Four straps hold a fuel cell pack closed; each runs over a crowned top plate and down both sides to two cross pins, which M5 screws draw downward with up to 4.16 kN a leg. From midway between the pins, D11.92 and 25 mm long at x = ±71.3, the crown's top is 422.4 mm up, with R180 running into R17 shoulders and flat sides at x = ±75. Between 33.5 and 35.5 mm up, each leg bears on a land of the lower plate, over which it must slide 1.5 mm upward, and below that it leans 8° inward in line with the screw; the plate is cut back to x = ±70 under the land and to ±66.5 below 20.5 mm, all guides leave 26 mm of width, and 2,000 straps are needed a year.

A strap only pulls, so thin strip does the job and adds little to the stack's width. At 25 x 0.8 mm a leg carries 4160 N / 20 mm² = 208 MPa, which half-hard 301 bears easily. The strip is formed on a bender.

Each end folds outward round its pin in a 12 mm loop and is laser welded back on its own leg. The tail lies outside, so only smooth strip touches the land. The bend to the 8° lean is centred 1.5 mm below the land, and the strap can rise that far as the cells swell.

Loop, lap and screw lie in one line, so the screw is not bent. The loop's sides close at 17° each to a narrow waist, which keeps it slim enough for the cut-back plate. A 6 mm slot lets the M5 screw through to the pin.

Five lengthwise seams close each lap and leave hard strip between them. The lap's root also bends, so it needs a fatigue test.

CAD program (FreeCAD, mm):

```python
"""Strap. Each end is folded outward round its pin, and laser welded to its leg from the waist up, so that only smooth strip slides on the land.
The five seams run lengthwise, and the strip between them stays hard.
The origin lies 27.5 below the point midway between the pins."""

import math
import FreeCAD as App
import Part
from FreeCAD import Vector

SIDES = (1, -1)
WIDTH = 150
CELLS, PITCH = 335, 1.0
LOWER_Z, LOWER_H = 38, 25
INSULATOR_T, END_SHEET_T = 8, 0.91  # the end sheets are 20 gauge
SHIM_T = 3.04
DECK_Z = LOWER_Z + LOWER_H
PACK_H = CELLS * PITCH + 2 * END_SHEET_T
CLEAR_H = PACK_H + SHIM_T  # between the insulators, the same in every stack
TOP_Z = DECK_Z + CLEAR_H + 2 * INSULATOR_T
TOP_H, CROWN_R, SHOULDER_R = 31, 180, 17
CROWN_LEAN = math.asin((WIDTH / 2 - SHOULDER_R) / (CROWN_R - SHOULDER_R))
SHOULDER_Z = TOP_H - CROWN_R + (CROWN_R - SHOULDER_R) * math.cos(CROWN_LEAN)
LAND_H = 2
SWELL = 1.5
STRAP_W = 25
STRAP_T = 0.8
KNEE_X, KNEE_Z, TAIL_Z = WIDTH / 2 + STRAP_T, DECK_Z - LAND_H - SWELL, 74  # each tail lies outside its leg; the knee rises to the land as the cells swell
PULL_LEAN, PIN_Z = 8, 27.5
PIN_X = KNEE_X - (KNEE_Z - PIN_Z) * math.tan(math.radians(PULL_LEAN))
LOOP_D, LOOP_SPLAY, WAIST_R, KNEE_R = 12, 17, 3.5, 10
WAIST = LOOP_D / 2 / math.sin(math.radians(LOOP_SPLAY))  # from the pin to where the loop's sides meet
SLOT_W, SLOT_REACH = 6, 8


def line(a, b):
    return Part.LineSegment(a, b).toShape()


def arc(a, b, c):
    return Part.Arc(a, b, c).toShape()


def sheet(edges):
    """A closed outline in XZ, extruded to the strap's width."""
    face = Part.Face(Part.Wire(edges))
    face.translate(Vector(0, -STRAP_W / 2, 0))
    return face.extrude(Vector(0, STRAP_W, 0))


def crown(grow=0.0):
    """The top plate's outline, grown by so much above its floor."""
    x, z, r = WIDTH / 2 - SHOULDER_R, SHOULDER_Z, SHOULDER_R + grow
    blend_x, blend_z = x + r * math.sin(CROWN_LEAN), z + r * math.cos(CROWN_LEAN)
    middle = (CROWN_LEAN + math.pi / 2) / 2
    mid_x, mid_z = x + r * math.sin(middle), z + r * math.cos(middle)
    return [
        arc(Vector(-blend_x, 0, blend_z), Vector(0, 0, TOP_H + grow), Vector(blend_x, 0, blend_z)),
        arc(Vector(blend_x, 0, blend_z), Vector(mid_x, 0, mid_z), Vector(x + r, 0, z)),
        line(Vector(x + r, 0, z), Vector(x + r, 0, 0)),
        line(Vector(x + r, 0, 0), Vector(-x - r, 0, 0)),
        line(Vector(-x - r, 0, 0), Vector(-x - r, 0, z)),
        arc(Vector(-x - r, 0, z), Vector(-mid_x, 0, mid_z), Vector(-blend_x, 0, blend_z)),
    ]


def along(lean):
    """The way up a strip that leans outward by so many degrees."""
    a = math.radians(lean)
    return Vector(math.sin(a), 0, math.cos(a))


def across(lean):
    """The way outward, square to a strip that leans by so many degrees."""
    a = math.radians(lean)
    return Vector(math.cos(a), 0, -math.sin(a))


def bend(corner, lean, next_lean, radius, shift):
    """Start, middle and end of a rounded corner, shifted outward."""
    turn = 1 if next_lean > lean else -1
    setback = radius * math.tan(math.radians(abs(next_lean - lean) / 2))
    centre = corner - along(lean) * setback + across(lean) * (turn * radius)
    return [centre + across(a) * (shift - turn * radius) for a in (lean, (lean + next_lean) / 2, next_lean)]


def strand(side, top, grow=0.0):
    """One face of the leg (side -1) or the tail (side 1), from the loop's arc up."""
    lean, shift = PULL_LEAN - side * LOOP_SPLAY, side * grow
    start = pin + across(lean) * (side * LOOP_D / 2 + shift)
    w = bend(waist, lean, PULL_LEAN, WAIST_R + STRAP_T, shift)
    k = bend(Vector(KNEE_X, 0, KNEE_Z), PULL_LEAN, 0, KNEE_R + STRAP_T, shift)
    return [line(start, w[0]), arc(*w), line(w[2], k[0]), arc(*k), line(k[2], Vector(KNEE_X + shift, 0, top))]


def under_pin(leg, tail, grow=0.0):
    """The loop's arc, from the leg round to the tail."""
    bottom = pin - along(PULL_LEAN) * (LOOP_D / 2 + grow)
    return arc(leg[0].Vertexes[0].Point, bottom, tail[0].Vertexes[0].Point)


def loop_slot():
    """Room for the tension screw in a strap's loop."""
    r = LOOP_D / 2
    slot = Part.makeCylinder(r + 2 * STRAP_T, SLOT_W, Vector(0, -SLOT_W / 2, 0), Vector(0, 1, 0))
    x, y, z = r - STRAP_T / 2, SLOT_W / 2, SLOT_REACH - SLOT_W / 2
    outline = Part.Wire([
        line(Vector(x, -y, 0), Vector(x, -y, z)),
        arc(Vector(x, -y, z), Vector(x, 0, SLOT_REACH), Vector(x, y, z)),
        line(Vector(x, y, z), Vector(x, y, 0)),
        line(Vector(x, y, 0), Vector(x, -y, 0)),
    ])
    window = Part.Face(outline).extrude(Vector(2 * STRAP_T, 0, 0))
    window.rotate(Vector(0, 0, 0), Vector(0, 1, 0), -LOOP_SPLAY)
    windows = [window.rotated(Vector(0, 0, 0), Vector(0, 0, 1), 90 - 90 * side) for side in SIDES]
    return slot.multiFuse(windows).removeSplitter()


pin = Vector(PIN_X, 0, PIN_Z)
waist = pin + along(PULL_LEAN) * WAIST

# leg and tail, from under the pin
leg, tail = strand(-1, TOP_Z, STRAP_T), strand(1, TAIL_Z, STRAP_T)
ends = Part.makePolygon([
    Vector(KNEE_X + STRAP_T, 0, TAIL_Z),
    Vector(KNEE_X, 0, TAIL_Z),
    Vector(KNEE_X, 0, TOP_Z),
    Vector(KNEE_X - STRAP_T, 0, TOP_Z),
]).Edges
half = sheet(leg[::-1] + [under_pin(leg, tail, STRAP_T)] + tail + ends)

# the loop's inside, up to where leg and tail meet
leg, tail = strand(-1, TOP_Z)[:2], strand(1, TAIL_Z)[:2]
half = half.cut(sheet(leg[::-1] + [under_pin(leg, tail)] + tail))

# Z points up the line of pull, X outward
slot = loop_slot()
slot.Placement = App.Placement(pin, App.Rotation(Vector(0, 1, 0), PULL_LEAN)) * slot.Placement
half = half.cut(slot)

top = sheet(crown(STRAP_T)).cut(sheet(crown()))
top.translate(Vector(0, 0, TOP_Z))
strap = top.multiFuse([half, half.mirror(Vector(0, 0, 0), Vector(1, 0, 0))]).removeSplitter()

result = strap
Part.show(result)
```
